The mains cord of a household vacuum base, 5.6 mm thick, must not pull on its terminals when someone tugs at it with 60 N. Inside the housing the cord crosses a saddle 2.4 mm wide; taking the saddle's top as datum, two bosses with pilot holes for 2.9 mm screws stand 16 mm apart, one each side of the cord, with their tops 4.4 mm higher. This piece presses the cord on to the saddle, and 100,000 are needed a year.

A flat bar across both bosses is enough. When the screws draw it down, the bosses stop it 4.4 mm above the saddle. The 5.6 mm cord is then always squeezed by 1.2 mm, however hard the worker turns the screws.

The bar is 23.2 mm long, 7.2 mm wide and 3 mm thick, with round ends and two 3.2 mm holes. Every 100 N of squeeze bends it with 100 × 16 / 4 = 400 N mm, or 37 MPa at the middle. That calls for a tough plastic, so it is moulded in PA6, which also insulates if the sheath is ever damaged.

Both faces are alike, so it cannot be fitted the wrong way up. Whether the grip holds 60 N without creeping is to be tested on the cord itself.

The model, in build123d:

```python
"""Cord clamp."""

import math
from functools import cache
from build123d import *

DRAFT = 0.6
LARGE = dict(boss=6.0, pilot=2.3, clear=3.2)  # tapping screw 2.9
CORD = (24, 22)  # x, z
CORD_CLAMP = dict(y=267, apart=16, gap=4.4)  # on a cord of 5.6


def disc(d, x=0, y=0):
    return Face(Wire.make_circle(d / 2, Plane((x, y, 0))))


def discs(d, points):
    return [disc(d, *point) for point in points]


def polar(r, angle, centre=(0, 0)):
    return centre[0] + r * math.cos(math.radians(angle)), centre[1] + r * math.sin(math.radians(angle))


def shifted(points, by):
    return [(x + by[0], y + by[1]) for x, y in points]


def heading(a, b):
    return math.degrees(math.atan2(b[1] - a[1], b[0] - a[0]))


def band(*circles):
    """The outline of a band stretched round circles (x, y, r)."""
    reach = lambda c, angle: c[0] * math.cos(angle) + c[1] * math.sin(angle) + c[2]
    touched = [max(circles, key=lambda c: reach(c, math.radians(k / 2 + 0.1))) for k in range(720)]
    ring = [c for k, c in enumerate(touched) if c != touched[k - 1]]
    runs = [(a, b, heading(a, b) - math.degrees(math.acos((a[2] - b[2]) / math.dist(a[:2], b[:2])))) for a, b in zip(ring, ring[1:] + ring[:1])]
    edges = []
    for (a, b, out), (_, _, on) in zip(runs, runs[1:] + runs[:1]):
        edges.append(Edge.make_line(polar(a[2], out, a), polar(b[2], out, b)))
        edges.append(Edge.make_three_point_arc(*(polar(b[2], out + share * ((on - out) % 360), b) for share in (0, 0.5, 1))))
    return Face(Wire(edges))


def drafted(outlines, start, end, draft=DRAFT, plane=Plane.XY):
    """Prisms that have their outlines at start and narrow toward end."""
    root, way, solids = plane.offset(start), plane.z_dir * math.copysign(1, end - start), []
    for outline in outlines if isinstance(outlines, list) else [outlines]:
        for face in outline.faces():
            solid = Solid.extrude(root.location * face, way * abs(end - start))
            walls = [f for f in solid.faces() if abs(f.normal_at().dot(way)) < 0.5]
            solids.append(solid.draft(walls, Plane(root.origin, z_dir=way), draft) if draft else solid)
    return solids


def pad(outlines, start, end, draft=DRAFT, plane=Plane.XY):
    add(drafted(outlines, start, end, draft, plane))


def plate(outlines, start, end, plane=Plane.XY):
    pad(outlines, start, end, 0, plane)


CLAMP_SCREWS = [(CORD[0] + side * CORD_CLAMP["apart"] / 2, CORD_CLAMP["y"]) for side in (1, -1)]


def cut_sheet(outline, thickness):
    with BuildPart() as sheet:
        plate(outline, 0, thickness)
    return sheet.part


@cache
def make_cord_clamp():
    """Two screws draw it down on its bosses, and pinch the cord's sheath on the saddle. Its underside is z = 0, 4.4 above the saddle's top."""
    holes = shifted(CLAMP_SCREWS, (-CORD[0], -CORD_CLAMP["y"]))
    return cut_sheet(band(*((*hole, 3.6) for hole in holes)) - discs(LARGE["clear"], holes), 3)


result = make_cord_clamp()
```
